A transformer's hollow cooling fins bulge too far under oil pressure. Design the piece that ties the two faces of one fin together, halfway into its depth.

Inside, a fin is 897 mm high, about 400 mm deep and 6 mm wide, and open only toward the tank. Its faces are 1.5 mm mild steel with a yield of 235 MPa. They are parallel for 424 mm above and below mid-height, and pinched beyond. One face has a bead pressed 1 mm inward, 450 mm high and 70 mm wide, centred on mid-height and your piece.

The pressure is 24 kPa on a hot day and 41 kPa in a fault, when the tie carries about 8.4 N per mm of height. Oil must still reach the outer half of the fin, and the faces must stay free to swell elsewhere. It lies in oil for good. We need 18,800 a year.

A bar that lies on both faces can be spot-welded through them from outside, so the fin needs no holes. I take round-edged S235 flat, 12 × 6 mm, which fills the gap as it comes. It is sawn to 760 mm and stays bare, because paint would spoil the spots and oil keeps rust away.

Untied, a face would see 0.024 × 400² / (2 × 1.5²) = 853 MPa. With the bar, the span is 194 mm and the stress 201 MPa, below yield. In a fault the same sum gives 0.041 × 194² / (2 × 1.5²) = 343 MPa, above yield: the faces bend for good along the bar and the folds, and may keep a slight bulge. They still hold, as they give way only at 4 × 235 × 1.5² / 194² = 0.056 MPa, or 56 kPa. The fins must be looked over after a fault. The 2 mm edge radii leave a flat 8 mm wide for the spots.

One side is milled down by 1 mm over 452 mm, so the bar bears on the bead and on the plain face beyond it. Two 5 mm holes take the screws that hold it on the mill.

The bar ends 68.5 mm short of the fin's top and bottom, and oil passes there to the outer half.

CAD program (FreeCAD, mm):

```python
"""Fin stay. Round-edged flat, relieved for the bead, so that it lies on both faces of the fin from end to end. It slides in on a gauge blade,
and both faces are spot-welded to it. They still swell beside it, and so take up the oil's expansion."""

import FreeCAD as App
import Part
from FreeCAD import Vector

FIN_GAP = 6
BEAD_L = 450
BEAD_DEPTH = 1
STAY_L, STAY_W, STAY_R, STAY_RELIEF_L = 760, 12, 2, BEAD_L + 2  # the corrugator presses no beads that meet, so a bar ties each fin's faces
STAY_HOLE_D, STAY_HOLES = 5, [(0, -240), (0, 240)]  # for the screws that hold it on the mill

stay = Part.makeBox(STAY_W, STAY_L, FIN_GAP, Vector(-STAY_W / 2, -STAY_L / 2, 0))
long_edges = [e for e in stay.Edges if abs(e.Length - STAY_L) < 1e-6]
stay = stay.makeFillet(STAY_R, long_edges)

relief = Part.makeBox(STAY_W, STAY_RELIEF_L, BEAD_DEPTH, Vector(-STAY_W / 2, -STAY_RELIEF_L / 2, 0))
stay = stay.cut(relief)
for x, y in STAY_HOLES:
    stay = stay.cut(Part.makeCylinder(STAY_HOLE_D / 2, FIN_GAP + 2, Vector(x, y, -1)))

result = stay
Part.show(result)
```
